- Carries one shaft of a right-angle gear pair in a robot's wrist. It is used twice, across the wrist and toward the tool.
- Distances count outward from the point where the shafts meet.
- Wrist body: a 34 mm bore ending at a flat face at 37 mm, with four M3 threads on a 42 mm circle. Grease must stay inside.
- Shaft: 608 bearings (8x22x7) at 25 to 32 and 42 to 49 mm, with an 11x22x7 lip seal between them. The gear's back is at 23 mm, with a 12.4 mm hub behind it.
- Across: a 50x65x7 ball bearing at 42.5 to 49.5 mm supports the wrist with up to 500 N and needs 0.5 mm of float.
- Toward the tool: a 54 mm bore surrounds it, and a reducer starts at 52.5 mm.
- Up to 6,000 rpm, belt pull 84 N.
- 600 a year.

Both places can share one part if it meets the tighter limit of each, so it ends at 52 mm and is nowhere over 53 mm across. It is turned from C45, since it is both a housing and a bearing's journal.

The 33.96 mm nose centres it in the wrist's bore, and a groove there takes a 30x2 O-ring that holds the grease. A single 21.99 mm bore takes both 608 bearings and the seal, so the bearings are in line. A lip with a 19 mm opening stops the inner bearing and lets the gear's hub through. A circlip groove at 49 mm holds the outer one.

The outside is a 50 mm journal for the large ball bearing, with a collar at 50 mm that leaves it 0.5 mm to float. Four M3 screws pass through lengthwise, and their heads are sunk by 3 mm, so that they end flush in front of the reducer.

The model, in CadQuery:

```python
"""Bearing cartridge."""

import cadquery as cq

PLAY = 0.04
TIGHT = 0.02  # half of it comes off the bore for the 608 bearings: N7
LEAD = 0.5  # lead-in chamfers
BARREL_HALF = 37
CARTRIDGE_NOSE, CARTRIDGE_JOURNAL, CARTRIDGE_END = 34, 50, 52
INNER_BEARING, OUTER_BEARING, CHEEK_BEARING = 25, 42, 42.5
BEARING_FLOAT = 0.5  # the wrist is located from its other side, and the bearing on this journal floats
SCREW_HOLE, SCREW_SEAT, SCREW_SUNK = 3.4, 6.5, 3

BEARING_608 = (8, 22, 7)
CARTRIDGE_BORE = BEARING_608[1] - TIGHT / 2
CLIP_AT, CLIP_GROOVE = OUTER_BEARING + 7, (23, 1.1)  # DIN 472 22 x 1
COLLAR_AT = CHEEK_BEARING + 7 + BEARING_FLOAT
NOSE_R, JOURNAL_R, BORE_R = CARTRIDGE_NOSE / 2 - PLAY / 2, CARTRIDGE_JOURNAL / 2, CARTRIDGE_BORE / 2
CARTRIDGE = [
    (9.5, INNER_BEARING - 1.5),
    (NOSE_R - LEAD, INNER_BEARING - 1.5),
    (NOSE_R, INNER_BEARING - 1.5 + LEAD),
    (NOSE_R, BARREL_HALF),
    (JOURNAL_R - LEAD, BARREL_HALF),
    (JOURNAL_R, BARREL_HALF + LEAD),
    (JOURNAL_R, COLLAR_AT),
    (26.5, COLLAR_AT),
    (26.5, CARTRIDGE_END - 0.3),
    (26.5 - 0.3, CARTRIDGE_END),
    (BORE_R + 0.3, CARTRIDGE_END),
    (BORE_R, CARTRIDGE_END - 0.3),
    (BORE_R, INNER_BEARING),
    (9.5, INNER_BEARING),
]
NOSE_RING_AT, NOSE_GROOVE = 31, (30.8, 2.65)  # for an O-ring 30 x 2

clip_groove = (
    cq.Workplane("XY")
    .workplane(offset=CLIP_AT)
    .circle(CLIP_GROOVE[0] / 2)
    .extrude(CLIP_GROOVE[1])
)
nose_groove = (
    cq.Workplane("XY")
    .workplane(offset=NOSE_RING_AT - NOSE_GROOVE[1] / 2)
    .circle((CARTRIDGE_NOSE + 1) / 2)
    .circle(NOSE_GROOVE[0] / 2)
    .extrude(NOSE_GROOVE[1])
)

cartridge = (
    cq.Workplane("XZ")
    .polyline(CARTRIDGE)
    .close()
    .revolve(360, (0, 0, 0), (0, 1, 0))
    .cut(clip_groove)
    .cut(nose_groove)
    .copyWorkplane(cq.Workplane("XY", origin=(0, 0, CARTRIDGE_END)))
    .polarArray(42 / 2, 45, 360, 4)
    .cboreHole(SCREW_HOLE, SCREW_SEAT, SCREW_SUNK)
)

result = cartridge
```
